Small pulleys guide a 0.4 mm braided cord through the differential of a prosthetic hand; 60 are needed a year. Each runs on two open ball bearings, 3 × 7 × 2 mm with radial clearance MC6, set side by side on a fixed pin that is pressed into their inner rings, and the pulley holds their outer rings. Where the cord leaves, its middle must lie 4.6 mm from the pin's axis. The cord turns through up to 180° and pulls with 87.5 N at each end, so the bearings carry 175 N. The narrowest slot it runs in is 4.7 mm high, with a curved wall 5.25 mm from the axis. A cord that goes slack must not slip off between rim and wall.

The pulley is little more than a ring round its bearings. With the cord's middle at 4.6 mm, the groove's floor lies at 4.4 mm radius and only 0.9 mm of metal remains over the bore. A plastic ring that thin would creep and lose its press fit, so it is turned in 7075-T6.

The bore is finished at 6.98 mm, and its 0.02 mm of interference holds the two bearings' outer rings. With the inner rings pressed too, bearings of normal clearance could bind; the wider MC6 allows for both fits. A 0.2 mm chamfer at one end starts them; both go in from that side. The width of 4.2 mm covers the pair and leaves 0.5 mm in the slot.

The groove is 1 mm wide with a round floor, so the cord lies freely without being pinched. The rim is 10 mm in diameter and stands 0.25 mm from the wall. That gap is narrower than the 0.4 mm cord, and a slack cord therefore stays in its groove.

The model, in CadQuery:

```python
"""Tendon pulley."""

import cadquery as cq

CORD_D = 0.4
PITCH_R = 4.6  # of the cord on every small pulley
BEARING_D, BEARING_W = 7, 2  # open ball bearing 683; two in each pulley share its 175 N
PULLEY_D, PULLEY_W, GROOVE_W, PULLEY_BORE, PULLEY_EDGE = 10, 2 * BEARING_W + 0.2, 1, BEARING_D - 0.02, 0.2

root = PITCH_R - CORD_D / 2
groove = (
    cq.Workplane("XZ")
    .moveTo(root + 2, 0)
    .slot2D(4, GROOVE_W)
    .revolve(360, (0, 0, 0), (0, 1, 0))
)
pulley = (
    cq.Workplane("XY")
    .cylinder(PULLEY_W, PULLEY_D / 2)
    .faces(">Z")
    .workplane()
    .hole(PULLEY_BORE)
    .cut(groove)
    .faces(">Z")
    .edges(cq.selectors.RadiusNthSelector(0))
    .chamfer(PULLEY_EDGE)
)

result = pulley
```
